The shoulder of a massage robot's arm is a casting with a large opening, through which the fitter reaches screws and plugs. This lid closes it and completes the arm's round shape. 200 a year.

Datum: where the two joint axes cross; z up along the first, y along the second toward the upper arm. The opening's plane cuts the y axis at 10 and leans 19 degrees from z, facing away from the upper arm and slightly upward. The lid ends at z −82.

The skin to continue is a dome of radius 71 about y 12, which goes on from there toward the upper arm as a cylinder about the y axis, run with R14 into a neck 96 x 100 about y 9 at z −78, which widens to 124 x 118 about y 4 at z −20.

In the opening's plane, from that y 10 point, M3 threads lie at (±58, 29), (±55, −34) and (±45, −58), across and up. Cables loop behind. Hands lean on it, and disinfectant is wiped over it.

PC-ABS takes knocks, and moulded white it needs no paint. Common grades can crack under stress where disinfectant stands on them, as it may in the screw wells, so the lid is moulded in a grade that its maker rates for hospital disinfectants, and the note in the model allows no other. A year's 200 lids weigh under 20 kg, so its higher price counts for little. The shape is kind to a simple two-part tool: the opening's plane lies 2 mm beyond the dome's centre, so the lid's ball is slightly less than a half. The piece of cylinder that joins it at the top lies wholly above the y axis, where the upward tilt of the draw clears it, and the lid draws straight off.

The wall is 2.5 mm and follows the casting's skin, which leaves all the room inside to the cables.

The screws sit at the rim, deep below the curved surface. Each gets a round well down to the joint plane, with a 2.5 mm floor and a 3.4 mm hole. A well is 6 mm wide at the bottom, enough for a 5.5 mm head, and widens upward so that the tool's pins pull out. A sleeve on the inside, 1.8 mm thick, closes it off from the cables.

The wells leave the dome so steeply that their lips would be sharp, so these are rounded to 0.4 mm. The gate is on the edge.

The model, in build123d:

```python
"""Shoulder cover, in the frame of the opening's plane: the origin is the brief's y 10 point, x runs across, y up the plane and z out of the opening."""

import math
from functools import cache
from types import SimpleNamespace as Sizes
from build123d import *

UP = (Align.CENTER, Align.CENTER, Align.MIN)
TO_Y = Rot(-90, 0, 0)
CLEAR = {3: 3.4, 4: 4.5, 5: 5.5, 6: 6.6, 8: 9, 10: 11}
SEAM = 1
FOOT_FACE = -210
J2_FACE = 73
COVER_WALL = 2.5
COVER_SLOT = 0.8
WELL_LIP = 0.4
DOME_R, DOME_Y = 71, 12
SHOULDER_NECK = [(FOOT_FACE, 0, 58, 58), (-165, 3, 48, 51), (-118, 8, 42, 48), (-78, 9, 48, 50), (-20, 4, 62, 59)]
BLEND = {"shoulder": 14, "elbow": 25, "upper arm": 28, "forearm": 22, "wrist": 8}
SHOULDER_SPLIT = Sizes(at=Pos(0, DOME_Y - 2, 0) * Rot(71, 0, 0), step=Pos(0, 0, -82), screws=[(s * x, y) for x, y in ((58, 29), (55, -34), (45, -58)) for s in (1, -1)])
UPPER_SPLIT = Sizes(at=Pos(0, 185, 0) * TO_Y, step=None, screws=[(s * x, -z) for x, z in ((55, -15), (32, 90), (30, 190), (34, 290), (57, 415)) for s in (1, -1)])


def turned(points):
    """A body of revolution about z through points (radius, z) or (radius, z, corner)."""
    with BuildPart() as body:
        with BuildSketch(Plane.XZ) as section:
            Polygon(*[p[:2] for p in points], align=None)
            for r, z, corner in (p for p in points if len(p) == 3):
                (fillet if corner > 0 else chamfer)(section.vertices().sort_by_distance((r, z))[0], abs(corner))
        revolve(axis=Axis.Z)
    return body.part


def beyond(frame):
    """All that lies on the +z side of a frame."""
    return frame * Solid.make_box(3000, 3000, 1500, Plane((-1500, -1500, 0)))


def limb(rows, wall=0):
    """A smooth limb along z through elliptical rows."""
    with BuildPart() as body:
        for z, y, half_x, half_y in rows:
            points = [Vector((half_x - wall) * math.sin(k * math.pi / 6), (half_y - wall) * math.cos(k * math.pi / 6)) for k in range(12)]
            with BuildSketch(Plane((0, y, z))):
                make_face(Edge.make_spline(points, periodic=True, parameters=list(range(13))))
        loft()
    return body.part


def dome(mouth, wall, seam):
    """The domed housing of shoulder and elbow, about y."""
    r = DOME_R - wall
    with BuildPart() as body:
        with BuildSketch(Plane.XY.rotated((0, seam, 0))):
            with BuildLine():
                CenterArc((0, DOME_Y), r, -90, 90)
                Polyline((r, DOME_Y), (r, mouth), (0, mouth), (0, DOME_Y - r))
            make_face()
        revolve(axis=Axis.Y)
    return body.part


def blended(bodies, radius):
    """Bodies run together, with a fillet where they meet."""
    with BuildPart() as whole:
        add(bodies)
        fillet([e for e in whole.edges() if sum(b.shell().distance_to(e @ 0.4) < 0.01 for b in bodies) > 1], radius)
    return whole.part


@cache
def shoulder_skin(wall=0):
    return blended([dome(J2_FACE - SEAM, wall, -90), limb(SHOULDER_NECK, wall)], BLEND["shoulder"] + wall)


def cover_side(split):
    return beyond(split.at) & beyond(split.step) if split.step else beyond(split.at)


def cover_wells(split):
    return [Pos(x, y) * Rot(0, 0, 180 if x > 0 else 0) for x, y in split.screws]


def cover_outside(skin, split):
    slot = COVER_SLOT if split is UPPER_SPLIT else 0
    with BuildPart() as outside:
        add(split.at.inverse() * (skin() & cover_side(split)))
        with Locations(*cover_wells(split)):  # drafted wells for the screws
            add(turned([(0, 0), (CLEAR[3] / 2, 0), (CLEAR[3] / 2, COVER_WALL), (3 + slot / 2, COVER_WALL), (3.8 + slot / 2, 70), (0, 70)]), mode=Mode.SUBTRACT)
        if slot:  # not in this lid: the upper arm's longer one is made by the same function, and its slots take up shrinkage
            with BuildSketch(), Locations(*split.screws[:4], *split.screws[-4:]):
                SlotCenterToCenter(slot, CLEAR[3], rotation=90)
            extrude(amount=COVER_WALL, mode=Mode.SUBTRACT)
        if split is SHOULDER_SPLIT:  # its wells leave the dome so steeply that their lips are rounded
            fillet(outside.faces().filter_by(GeomType.CONE).edges().filter_by(GeomType.BSPLINE), WELL_LIP)
    return outside.part


def cover_inside(skin, split):
    with BuildPart() as inside:
        add(split.at.inverse() * (skin(COVER_WALL) & cover_side(split)))
        with Locations(*cover_wells(split)):
            Cone(4.8, 5.6, 70, align=UP, mode=Mode.SUBTRACT)
    return inside.part


skin = shoulder_skin
split = SHOULDER_SPLIT

with BuildPart() as cover:  # white PC-ABS, only of a grade rated for hospital disinfectants
    add(cover_outside(skin, split))
    add(cover_inside(skin, split), mode=Mode.SUBTRACT)

result = cover.part
```
